A toy car's steering has no position sensor, so its motor sometimes drives the lever into the end stops at full speed. This part takes the blow.

- It sits on an upright blade on the lever, 3.2 mm along the lever, 2 mm across and 3 mm high. The blade's centre is the datum and lies 7 mm from the lever's axis.
- Two fixed lugs, 5 mm wide, meet it square to its travel. Contact must come with the lug's face 6 mm from the datum, on either side.
- A fixed plate lies 3.5 mm above the blade's foot.
- Blow: about 14 mJ, with no more than about 23 N.
- Fitted by hand without glue; 20,000 a year.

14 mJ at a peak of 23 N needs more than a millimetre of give, which a rigid plastic can't offer in this space. TPE of 70 Shore A should do it in about 1.4 mm. Between blade and lug there are 5 mm of it, so the squeeze is about 28%. That is still to be tested.

The contact distance fixes the length at 12 mm. The ends are half-round, 5.6 mm across: they touch on a narrow line first and stiffen as they flatten, which starts the stop gently.

The hole is 0.1 mm smaller than the blade each way, so the buffer is stretched on and grips. At 3 mm high it is level with the blade's top and 0.5 mm below the plate, which keeps it from working off. Being the same both ways up and end for end, it can't be fitted wrongly.

The model, in CadQuery:

```python
"""Stop buffer. Stretched over the lever's blade; its ends, along y, meet the stop lugs."""

import cadquery as cq

ROOT_R = 0.5  # inside corners of mouldings
BLADE_L, BLADE_T, BLADE_GRIP = 3.2, 2, 0.1
BUFFER_L, BUFFER_W, BUFFER_H = 12, 5.6, 3  # TPE of 70 Shore A

blade_hole = (
    cq.Workplane("XY")
    .rect(BLADE_L - BLADE_GRIP, BLADE_T - BLADE_GRIP)
    .extrude(BUFFER_H)
    .edges("|Z")
    .fillet(ROOT_R)
)

buffer = (
    cq.Workplane("XY")
    .slot2D(BUFFER_L, BUFFER_W, 90)
    .extrude(BUFFER_H)
    .cut(blade_hole)
)

result = buffer
```
